- Function: press a sliding lid up against a fixed cover, so that it stays where it is left.
- Datum: floor of the recess that the piece lies in, 17.5 mm long in the lid's direction and 6 mm wide.
- The lid's underside is 1.1 mm above the datum. The lid is brass, 1 mm thick, weighs about 5 g with its knob and slides 20 mm.
- Wanted force: 0.5 to 1.5 N, low enough to push the lid with a pin.
- It goes in after the last soldering and before the lid, through a window, and is pushed along a passage 1.7 mm high until it drops into the recess. The lid then goes in through the same window and slides over it.
- A spirit flame burns about 28 mm away, and spirit vapour is present.
- Quantity: 300 a year.

With only 1.1 mm of height a coil won't fit, so this is a leaf with one bend: two feet on the floor and a crown under the lid. It is 16 × 5 mm, which leaves 1.5 mm in length for the feet to spread and 1 mm in width.

The material is stainless 301 spring strip, 0.1 mm thick, which resists spirit and warmth. It is laser cut and bent to a 0.5 mm radius.

Fitted, the crown rises 1 mm above the feet. Free, it is bent about 14 degrees further and stands some 1 mm higher. As a beam on two supports it presses with 48 × 193,000 × 0.000417 × 1/16³ = 0.9 N. The stress is about 450 MPa, well within hard-rolled 301.

The strip flexes flat enough to pass the 1.7 mm passage, then springs up in the recess, whose ends keep it in place.

The model, in CadQuery:

```python
"""Lid spring."""

import math

import cadquery as cq

LID_T = 1
COVER_T = 0.5
LID_Z = -COVER_T - LID_T
LEAF_L = 16
LEAF_W = 5
LEAF_T = 0.1
LEAF_BEND = 0.5
RECESS_H = 2.6
LEAF_RISE = RECESS_H + LID_Z - LEAF_T

slope = math.atan2(LEAF_RISE, LEAF_L / 2)
end_y = LEAF_L / 2 + LEAF_T * math.sin(slope)
end_z = LEAF_T * math.cos(slope)

leaf = (
    cq.Workplane("YZ")
    .polyline(
        [
            (-LEAF_L / 2, 0),
            (0, LEAF_RISE),
            (LEAF_L / 2, 0),
            (end_y, end_z),
            (0, LEAF_RISE + LEAF_T / math.cos(slope)),
            (-end_y, end_z),
        ]
    )
    .close()
    .extrude(LEAF_W / 2, both=True)
)

# Bend: inner radius below, inner radius plus thickness on top
leaf = (
    leaf.edges("|X")
    .edges(cq.selectors.NearestToPointSelector((0, 0, LEAF_RISE)))
    .fillet(LEAF_BEND)
)
leaf = leaf.edges("|X").edges(">Z").fillet(LEAF_BEND + LEAF_T)

result = leaf
```
